Please design the piece that links a lead screw's nut to the slide it moves, in a wafer aligner. The slide travels 10 mm each way at 30 mm/s, and the nut pushes or pulls with 90 N at most.

Datum is the screw's axis, which is horizontal. The slide offers a flat end face square to that axis: an upright web 10 mm wide, from 30 to 40 mm to one side. It has two M3 threads, 6 mm deep, 35 mm from the axis and 8 mm above and below its height.

The nut has an 8 mm body, 9 mm long, and a 20 mm flange with two 3.4 mm holes on a 14 mm circle. Its flange faces away from the slide. A fixed plate lies 42 mm above the axis. Cleanroom air; 25 a year.

A flat plate on the slide's end face reaches sideways to the nut. It is 52 × 26 × 6 mm, milled from 6061-T6 and anodised.

The 90 N acts 35 mm from the screw line. There the two 3.4 mm holes leave 19.2 mm of the width, so the stress is 90 × 35/(19.2 × 6²/6) = 27 MPa. Stiffness matters more, because bending shows up as lost position: 90 × 30³/(3 × 69,000 × 468) = 0.025 mm at the nut.

The web is only 10 mm wide, so the screws work on a short lever. When the nut pulls away from the slide, each takes 90 × 40/5/2 = 360 N, which an M3 holds.

An 8.2 mm hole lets the nut's body through with 0.2 mm of play. Two M3 threads on the 14 mm circle, level with the axis, take its flange. The top edge stays 29 mm below the fixed plate.

CAD program (CadQuery, mm):

```python
"""Shift lug. x = 0 is its face on the slide; the screw's axis runs along x at y = 80, z = -42, and z = 0 is the underside of the fixed plate."""

import cadquery as cq

SHIFT_SCREW = (80, -42)
WEB_Y = (40, 50)
LUG_T = 6
NUT_HOLES = 14
CLEARANCE = {3: 3.4, 4: 4.5, 5: 5.5, 6: 6.6, 8: 9}

LUG_SCREWS = [(sum(WEB_Y) / 2, SHIFT_SCREW[1] + z) for z in (-8, 8)]

y, z = SHIFT_SCREW
lug = (
    cq.Workplane("YZ")
    .center((WEB_Y[0] + y + 12) / 2, z)
    .rect(y + 12 - WEB_Y[0], 26)
    .extrude(LUG_T)
    .edges("|X")
    .fillet(3)
    .faces(">X")
    .workplane(origin=(LUG_T, 0, 0))
    .pushPoints(LUG_SCREWS)
    .hole(CLEARANCE[3])
    .pushPoints([SHIFT_SCREW])
    .hole(8.2)
    .pushPoints([(y + dy, z) for dy in (NUT_HOLES / 2, -NUT_HOLES / 2)])
    .hole(3)
)

result = lug
```
